Last gear and output shaft of a servo, ±90 degrees. Height 0 is the top of the lower bearing, an acetal cap 7 mm across and 3.4 mm deep, on which it rests.

- Driver: glass-filled PBT pinion, 10 teeth, module 0.55, 25 degrees, shift +0.15, 11 mm away, at −1.45 to 4.3 mm; ratio 3:1. Above it a wheel leaves 3.6 mm radius free on that side.
- Upper bearing: acetal, for a 6 mm journal, at 7.7 to 9.7 mm.
- Case: 8.9 mm radius up to 5.7 mm height, 7.9 mm above.
- Sensor shaft from below: 3 mm, flats 1.8 mm apart, tip at 2.8 mm; no play allowed.
- Fixed stops at 4.3 to 7.7 mm height, 5.3 mm radius outward, must halt it at ±100 degrees; their faces stand parallel to that radius, 1.4 mm past it.
- Arm: 25-tooth spline, 5.9/5.4 mm, at 11 to 14 mm; 2.6 mm thread-forming screw.
- 0.74 N m at stall.
- 100,000 a year.

One moulding does five jobs: wheel, stop lug, journal, spline and sensor socket. Nothing between teeth and spline can then work loose.

It is glass-filled nylon, injection moulded. The estimated tooth stress of 90 to 100 MPa, to be tested, is beyond plain nylon when damp, and PBT is already the partner. At the spline's root 0.74 N m shears the shaft by about 25 MPa.

The 30-tooth wheel measures 17.4 mm across and fits the case. It is cored from below, which evens out the wall. The lower bore is 7.13 mm, moulded free because the cap swells a little when pressed on.

The lug is 2.8 mm wide and reaches 7.4 mm out. At a stall it takes 0.74 N m / 6.35 mm = 116 N.

The sensor's flats enter between four small ribs set 1.71 mm apart. They crush by 0.09 mm and leave no play.

CAD program (build123d, mm):

```python
"""Output gear. Wheel, stop lug, journal and spline in one

The part's z = 0 is the hub's lower end, 3.4 mm below the brief's height 0. Constants in _Z are heights above the servo's base.
"""

import math
from build123d import *

DRAFT = 0.5
LEAD_IN, BLEND = 0.3, 0.3  # chamfer where pieces go together; radius in moulded corners
STAGES = [(0.3, 9, 53, 20, 0.4, 0.07),
          (0.3, 11, 49, 20, 0.4, 0.07), (0.4, 10, 35, 25, 0.2, 0.055), (0.55, 10, 30, 25, 0.15, 0.05)]
TIP_ROOM = 0.09  # between a tip and the round root that it passes
FILM, END_PLAY = 0.05, 0.2  # grease under each gear, and room above it
PASSING = 0.45  # between gears that pass over each other; 0.15 is left when all end play is taken up
FIRST_Z = 23.2
FIRST_FACE = 1.2
SECOND_Z, SECOND_FACE = FIRST_Z + FIRST_FACE + FILM + PASSING, 1.8
THIRD_Z = SECOND_Z + SECOND_FACE + PASSING
LAST_FACE = 5.3  # width of the last mesh
OUTPUT_Z, OUTPUT_HUB_R, OUTPUT_RIM_R, OUTPUT_FACE, OUTPUT_WEB = 25.2, 4.8, 6.1, 6.3, 2.2  # wider than its pinion
OUTPUT_TEETH_Z = THIRD_Z + LAST_FACE - OUTPUT_FACE
POST_Z = 27.8
CAP_D = 7
CAP_T = 0.8
CAP_Z = POST_Z + CAP_T
RUNNING = 0.06
PRESS_ROOM = 0.07  # the lower bore is moulded so much freer, since pressing widens the cap
JOURNAL_D = 6
COLLAR_D = 6.8
BUSH_Z = 36.3
OUTPUT_BORE = CAP_D + RUNNING + PRESS_ROOM
LUG_W, LUG_R, LUG_H = 2.8, 7.4, 3.3
GRIP_W, GRIP_X, GRIP_TIGHT = 0.5, 0.85, 0.09  # crush ribs hold the sensor shaft's flats without play
SPLINE_TEETH, SPLINE_D, SPLINE_ROOT, SPLINE_L = 25, 5.9, 5.4, 3  # 25T servo spline
HORN_Z = 39.6
HORN_ANGLE = -4
HORN_PILOT = 2.2
POT_SHAFT_D = 3
POT_FLATS = 1.8
POT_FLAT_L = 3


def spread(height, angle=DRAFT):
    """How far a drafted wall moves over a height."""
    return height * math.tan(math.radians(angle))


def level(z):
    return Plane.XY.offset(z)


def half_section(*points):
    """A closed outline of (radius, height) points, to be revolved about z; a third number rounds that corner."""
    with BuildSketch(Plane.XZ) as section:
        with BuildLine():
            Polyline(*(point[:2] for point in points), close=True)
        make_face()
        for r, z, corner in (point for point in points if len(point) == 3):
            fillet(section.vertices().sort_by_distance((r, z))[0], corner)
    return section.sketch


def polar(radius, degrees):
    return radius * math.cos(math.radians(degrees)), radius * math.sin(math.radians(degrees))


def tip_radius(module, teeth, shift):
    return module * (teeth / 2 + 1 + shift)


def gear_outline(z, module, teeth, pressure_angle, shift, thinning, phase):
    """Involute teeth with fully round roots, at a height; one of them points along phase."""
    pressure, pitch = math.radians(pressure_angle), 360 / teeth
    base, tip = module * teeth / 2 * math.cos(pressure), tip_radius(module, teeth, shift)
    root = tip - 2 * module - TIP_ROOM
    thickness = math.pi / 2 + 2 * shift * math.tan(pressure) - thinning / module

    def half_angle(radius):
        roll = math.acos(base / radius)
        return math.degrees(thickness / teeth + math.tan(pressure) - pressure - math.tan(roll) + roll)

    def round_bottom(radius):
        """How deep the round reaches that touches both flanks of a gap at this radius."""
        gap = math.radians(pitch / 2 - half_angle(radius))
        slope = math.acos(base / radius) + gap
        return radius * (math.cos(gap) - math.sin(gap) * (1 - math.sin(slope)) / math.cos(slope))

    start = max(root, base)
    for _ in range(10):
        start = max(start + root - round_bottom(start), base)

    flank, foot = [start + part * (tip - start) for part in (0, 0.1, 0.3, 0.6, 1)], half_angle(start)
    edges = []
    for k in range(teeth):
        mid = phase + k * pitch
        rising, falling = ([polar(r, mid + side * half_angle(r)) for r in flank[::-side]] for side in (-1, 1))
        edges += [Edge.make_three_point_arc(*rising[:3]), Edge.make_three_point_arc(*rising[2:]),
                  Edge.make_three_point_arc(rising[-1], polar(tip, mid), falling[0]),
                  Edge.make_three_point_arc(*falling[:3]), Edge.make_three_point_arc(*falling[2:]),
                  Edge.make_three_point_arc(falling[-1], polar(root, mid + pitch / 2), polar(start, mid + pitch - foot))]
    with BuildSketch(level(z)) as outline:
        add(Face(Wire(edges)))
    return outline.sketch


def wheel_outline(z, stage, toward):
    """A stage's wheel, shifted in and thinned by the backlash, with a tooth toward its pinion."""
    module, _, teeth, pressure_angle, shift, backlash = STAGES[stage]
    return gear_outline(z, module, teeth, pressure_angle, -shift, backlash, toward)


def spline_outline(z, phase, under=0.0):
    """The 25T serration of shaft and horn, so much under size."""
    pitch = 360 / SPLINE_TEETH
    tooth = ((SPLINE_ROOT, -0.4), (SPLINE_D, -0.1), (SPLINE_D, 0.1), (SPLINE_ROOT, 0.4))
    with BuildSketch(level(z)) as outline:
        Polygon(*(polar((d - under) / 2, phase + (k + part) * pitch) for k in range(SPLINE_TEETH) for d, part in tooth), align=None)
    return outline.sketch


teeth_z, shoulder = OUTPUT_TEETH_Z - OUTPUT_Z, CAP_Z + FILM - OUTPUT_Z
face_top, collar_top = teeth_z + OUTPUT_FACE, BUSH_Z - END_PLAY - OUTPUT_Z
spline_z = HORN_Z - OUTPUT_Z
top, journal, bore = spline_z + SPLINE_L, JOURNAL_D / 2, OUTPUT_BORE / 2
with BuildPart() as gear:
    # Spline with its lead-in
    extrude(spline_outline(spline_z, HORN_ANGLE), amount=SPLINE_L)
    revolve(half_section((SPLINE_D / 2 - LEAD_IN, top), (SPLINE_D / 2 + 0.1, top - LEAD_IN - 0.1), (SPLINE_D / 2 + 0.1, top)), Axis.Z, mode=Mode.SUBTRACT)

    # Wheel, hub and shaft; the wheel is cored from below
    extrude(wheel_outline(teeth_z, 3, 270), amount=OUTPUT_FACE)
    revolve(half_section((0, 0), (OUTPUT_HUB_R - 0.05, 0), (OUTPUT_HUB_R, teeth_z), (OUTPUT_HUB_R, face_top), (COLLAR_D / 2, face_top, 0.15),
                         (COLLAR_D / 2 - spread(collar_top - face_top), collar_top), (journal, collar_top), (journal, spline_z), (0, spline_z)), Axis.Z)
    revolve(half_section((OUTPUT_HUB_R, teeth_z), (OUTPUT_RIM_R, teeth_z), (OUTPUT_RIM_R - 0.1, face_top - OUTPUT_WEB, 1.5 * BLEND),
                         (OUTPUT_HUB_R + 0.1, face_top - OUTPUT_WEB, 1.5 * BLEND)), Axis.Z, mode=Mode.SUBTRACT)

    # Stop lug
    with BuildSketch(level(face_top)):
        Rectangle(LUG_W, LUG_R, align=(Align.CENTER, Align.MIN))
    extrude(amount=LUG_H, taper=DRAFT)

    # Bearing bore, socket for the sensor shaft, pilot of the horn screw
    revolve(half_section((0, 0), (bore + LEAD_IN, 0), (bore, LEAD_IN), (bore, shoulder), (0, shoulder)), Axis.Z, mode=Mode.SUBTRACT)
    with BuildSketch(level(shoulder)):
        Rectangle(POT_SHAFT_D + 0.2, POT_FLATS + 0.2)
        with GridLocations(2 * GRIP_X, POT_FLATS - GRIP_TIGHT + GRIP_W, 2, 2):
            Rectangle(GRIP_W, GRIP_W, mode=Mode.SUBTRACT)
    extrude(amount=POT_FLAT_L, mode=Mode.SUBTRACT)
    pilot_z, pilot = shoulder + POT_FLAT_L + 1.1, HORN_PILOT / 2
    revolve(half_section((0, pilot_z), (pilot - spread(top - pilot_z), pilot_z), (pilot, top - LEAD_IN), (pilot + LEAD_IN, top), (0, top)),
            Axis.Z, mode=Mode.SUBTRACT)

result = gear.part
```
